This part carries the thumb of a prosthetic hand and lets it swing under the palm. Origin on the swing axis; y along that axis, z out to the thumb joint.

1. Swings on two 3 mm pins, which reach in to y 19.5 and back to y 37.5, in a niche of 8.4 mm radius from y 13 to 43.
2. The palm's flat roof, 7.64 mm from the axis on the -x side, ends the swing.
3. A 4 x 10 mm roller at y 19, pressed inward with 31 N, must hold it at 15, 89 and 111 degrees from -z toward +x. Seated, its centre is 9.1 mm from the axis.
4. Thumb tip: 3 mm pin along x at y 48, z 22.2; cheeks 7.9 apart; travel 55 degrees open, 35 shut, ending on this part. Its 6 mm wide horn swings below the pin. A torsion spring round the pin opens the tip: 0.5 mm wire, coil 5.1 mm across and 3.6 mm wide, with one 9 mm leg bearing in this part, toward -y and falling 12 degrees.
5. A 0.8 mm tendon enters at y 26.5, crosses the axis and runs to the horn, pulling up to 150 N.
6. Needed: 300 a year.

The tendon's path decides the shape. It must cross the swing axis, so that swinging leaves its length alone, and then rise to the horn without rubbing on an edge. That takes a tunnel sloping at 31.5 degrees, whose mouth is a bell of 2.4 mm radius. A cutter would hardly reach that mouth, but a PA12 powder print simply leaves it open.

Round the axis lies a barrel of 8 mm radius. Three V notches with 45 degree sides are cut in it, so the roller climbs out under a firm push. The body reaches 7.6 mm toward the roof and stops on it.

At the joint, a 7.4 mm tongue stands between the tip's cheeks. Its neck ends the opening travel, and two lugs end the closing travel. The pocket between the lugs is 7 mm wide and gives the horn 0.5 mm each side. All pivot holes are reamed to 3.06 mm, a running fit on the pins.

CAD program (OpenSCAD, mm):

```openscad
// Thumb base. Origin on the swing axis at the wrist face; z points out to the thumb joint.

$fn = 96;
eps = 0.01;

PIN_D = 3;
PIN_L = 12;
PIN_PLAY = 0.06;
STOP_GAP = 0.04;
HUB_GAP = 0.3;
WIRE_D = 0.5;  // torsion springs
COIL_PITCH = 0.52;
LEG_L = 9;
THUMB_SPRING = [2.3, 6, 93, PIN_D];  // coil radius, turns, preload as drawn, pin; 1160 MPa when shut
THUMB_DROOP = 15;
BARREL_R = 8;
BARREL_Y = [13.3, 43];
BALL_X = [-7.6, 5.7];
BALL_FILLET = 2.4;
DETENTS = [0, 74, 96];
DETENT_RISE = 0.9;
ROLLER = [4, 10];
THUMB_Y = 48;
THUMB_Z = 22.2;
THUMB_HUB_R = 3.9;
THUMB_SHUT = 35;
THUMB_GAPE = 20;
THUMB_TONGUE_W = 7.4;
THUMB_LAND = -2.6;
THUMB_LAND_W = 10;
THUMB_SPRING_TILT = 12;
THUMB_EYE_Y = 26.5;
THUMB_ANCHOR_L = 6;
HORN_GAP = 0.5;
// slope and start of the tendon's tunnel, and the radius that it bends on at the swing axis
THUMB_TUNNEL = 31.5;
THUMB_TUNNEL_Z = 0.7;
THUMB_BELL = 2.4;

// From the swing axis to the middle of the roller, when it lies in a notch.
roller_seat = BARREL_R + ROLLER[0] / 2 - DETENT_RISE;
apex = roller_seat - ROLLER[0] / sqrt(2);

function both(width) = [-width / 2, width / 2];

// y and z of the point at r from the thumb's pivot, at this angle from +y toward +z.
function from_pivot(angle, r) = [r * cos(angle), r * sin(angle)];

// Points given from the thumb's pivot.
function near(some) = [for (p = some) [THUMB_Y + p[0], THUMB_Z + p[1]]];

// A profile in x and z, drawn out between two values of y.
module across(y)
    translate([0, y[1], 0]) rotate([90, 0, 0]) linear_extrude(y[1] - y[0]) children();

// A profile in y and z, drawn out between two values of x.
module sideways(x)
    translate([x[0], 0, 0]) rotate([90, 0, 90]) linear_extrude(x[1] - x[0]) children();

module hub(r, width)
    rotate([0, 90, 0]) cylinder(r = r, h = width, center = true);

module cheeks(r, inside)
    for (side = [-1, 1])
        translate([side * inside / 2, 0, 0])
            rotate([0, side * 90, 0]) cylinder(r = r, h = 10 - inside / 2);

// Slot for a torsion spring's coil, and the channel for the leg that points along -y and bears at its tip.
module spring_room(spring) {
    half = (spring[1] * COIL_PITCH + WIRE_D + 0.3) / 2;
    reach = spring[0] + 0.7;
    roof = (spring[3] + WIRE_D) / 2 + WIRE_D / 2 + 0.03;
    sideways([-half, half])
        polygon([[8, roof + 0.45], [-reach, roof + 0.45], [-reach, -5], [8, -5]]);
    sideways([-half, 0])
        polygon([[0, roof + 0.45], [-reach, roof + 0.45], [-LEG_L - 0.4, roof],
                 [-LEG_L - 0.4, roof - 1.5], [0, roof - 1.5]]);
}

// Ball of the thumb, with rounded sides along its two upper slopes.
module ball() {
    heel = [BARREL_Y[0], 7];
    top = near([[1.6, -11.2], [2.3, -8.4], [-9.7, 1.8]]);
    tip = top[1];
    peak = top[2];
    intersection() {
        sideways([BALL_X[0] - 1, BALL_X[1] + 1])
            polygon(concat([[BARREL_Y[0], 0], [BARREL_Y[1], 0], [BARREL_Y[1], 10]], top, [heel]));
        for_slope(peak, peak - heel);
        for_slope(peak, tip - peak);
    }
}

// Everything under a slope through a point, as wide as the ball and rounded at the sides.
module for_slope(point, way)
    translate([0, point[0], point[1]]) rotate([atan2(way[1], way[0]), 0, 0])
        across([-50, 50])
            offset(r = BALL_FILLET)
                translate([BALL_X[0] + BALL_FILLET, -60 + BALL_FILLET])
                    square([BALL_X[1] - BALL_X[0] - 2 * BALL_FILLET, 60 - 2 * BALL_FILLET]);

module barrel() {
    length = BARREL_Y[1] - BARREL_Y[0];
    translate([0, BARREL_Y[0], 0]) rotate([-90, 0, 0])
        rotate_extrude()
            polygon([[0, 0], [BARREL_R - 0.5, 0], [BARREL_R, 0.5], [BARREL_R, length - 0.5],
                     [BARREL_R - 0.5, length], [0, length]]);
}

// Neck with the open stop.
module neck()
    sideways(both(THUMB_TONGUE_W))
        polygon(near([[0, 0], from_pivot(90 + THUMB_GAPE, 9.4), [-7.4, 6.2],
                      [-11.5, -0.6], [-3.5, -7.6], [-1.1, -5]]));

// Lugs of the shut stop.
module lugs()
    sideways(both(THUMB_LAND_W))
        polygon(near([[-2, -4], [6.4, -4], [6, -8], [1, -11], [-2, -10]]));

// Pocket that the horn swings into.
module pocket() {
    back = BARREL_Y[1] - THUMB_Y;
    sideways(both(THUMB_ANCHOR_L + 2 * HORN_GAP))
        polygon([[back, -13], [8, -13], [8, -4], [-0.2, -4], [-2.2, -5.2], [back, -5.2]]);
}

// The thumb tendon's tunnel, which begins as a bell by the swing axis.
module thumb_tunnel() {
    throat = 0.9;
    rim = throat + THUMB_BELL;
    translate([0, THUMB_EYE_Y, THUMB_TUNNEL_Z]) rotate([THUMB_TUNNEL - 90, 0, 0])
        rotate_extrude()
            difference() {
                polygon([[0, -1.6], [1.6, -1.6], [rim, 0.8], [rim, 0.8 + THUMB_BELL],
                         [throat, 0.8 + THUMB_BELL], [1.6, 24], [0, 24]]);
                translate([rim, 0.8 + THUMB_BELL]) circle(THUMB_BELL);
            }
}

difference() {
    union() {
        difference() {
            union() {
                ball();
                barrel();
                neck();
                lugs();
            }
            translate([0, THUMB_Y, THUMB_Z]) rotate([-THUMB_SHUT, 0, 0])
                translate([-9, 0, THUMB_LAND - STOP_GAP])
                    cube([18, 14, 4 - THUMB_LAND + STOP_GAP]);
        }
        translate([0, THUMB_Y, THUMB_Z]) hub(THUMB_HUB_R, THUMB_TONGUE_W);
    }

    translate([0, THUMB_Y, THUMB_Z]) {
        cheeks(THUMB_HUB_R + HUB_GAP, THUMB_TONGUE_W);
        hub((PIN_D + PIN_PLAY) / 2, 20);
        rotate([THUMB_SPRING_TILT, 0, 0]) spring_room(THUMB_SPRING);
        pocket();
    }

    // a pin deep, so that the pins can be driven in to free the thumb
    across([BARREL_Y[0] - eps, BARREL_Y[0] + PIN_L]) circle(d = PIN_D + PIN_PLAY);
    across([BARREL_Y[1] - PIN_L, BARREL_Y[1] + eps]) circle(d = PIN_D + PIN_PLAY);

    // notches of the detent
    for (swing = DETENTS)
        rotate([0, -THUMB_DROOP - swing, 0])
            across([BARREL_Y[0] - eps, THUMB_EYE_Y - 2 + eps])
                polygon([[0, -apex], [-3, -apex - 3], [3, -apex - 3]]);

    // the tendon crosses the swing axis
    across([THUMB_EYE_Y - 2, THUMB_EYE_Y + 2])
        polygon([[0, 0.8], [12, 2.2], [12, -12], [-4, -12], [-1, 0]]);
    thumb_tunnel();
}
```
